Each actuator of an exoskeleton ends in a screw that holds its wires. This part lets a technician set their tension by hand and passes their pull to the sheath. Forty a year, four per exoskeleton.

- It bears on the flat end of an insulating bush, 8.9 mm in diameter, which stands 4.1 mm out of its holder. The wires pass through the bush's middle.
- An O-ring 7 × 1 lies in the bush, 2 mm from its end, on a 7.4 mm groove root. It must keep this part seated while the wires are slack, yet let it turn.
- The screw is M6 × 1 with 24 mm below its head. Its head starts 10 mm clear of this part and moves 5 mm either way. A lock nut 3 mm thick lies between.
- Pull: up to 590 N.
- Live at 24 V; an insulating sleeve with an 11.6 mm bore stretches over it.
- The next terminal is 18 mm away.

Turning the barrel draws the screw in or out, so it is a long nut with a socket at one end. Aluminium 6061-T6 is light and turns quickly. The outside diameter of 12 mm stretches the insulating sleeve enough to hold it, and leaves room to the next terminal.

The socket is 9 mm wide and 4 mm deep. Its shoulder bears on the bush over 34 mm², so 590 N gives 17 MPa. The bore leaves the O-ring's 1 mm cord only 0.8 mm, and that squeeze holds the barrel. A taper at the mouth opens to 9.8 mm, wider than the ring's 9.4, so the ring isn't cut as it goes in.

The M6 thread fills the other 19 mm of the 23 mm length. At the start 14 mm is engaged. With the screw 5 mm further out 9 mm still holds, and 5 mm further in it just reaches the shoulder. The outer edges are chamfered by 0.5 mm.

The part in CadQuery (millimetres):

```python
"""Terminal barrel."""

import cadquery as cq

BUSH_D = 9
BARREL_D, BARREL_L, BARREL_SEAT, BARREL_EDGE = 12, 23, 4, 0.5
BARREL_LEAD = (0.4, 1)
ADJUSTER_THREAD = 6


def turned(*profile):
    """A solid about z from (radius, z) corners."""
    return cq.Workplane("XZ").polyline(profile).close().revolve(360, (0, 0), (0, 1))


BARREL_PROFILE = [(BUSH_D / 2, BARREL_LEAD[1]), (BUSH_D / 2 + BARREL_LEAD[0], 0), (BARREL_D / 2 - BARREL_EDGE, 0), (BARREL_D / 2, BARREL_EDGE), (BARREL_D / 2, BARREL_L - BARREL_EDGE), (BARREL_D / 2 - BARREL_EDGE, BARREL_L),
                  (ADJUSTER_THREAD / 2, BARREL_L), (ADJUSTER_THREAD / 2, BARREL_SEAT), (BUSH_D / 2, BARREL_SEAT)]

result = turned(*BARREL_PROFILE)
```
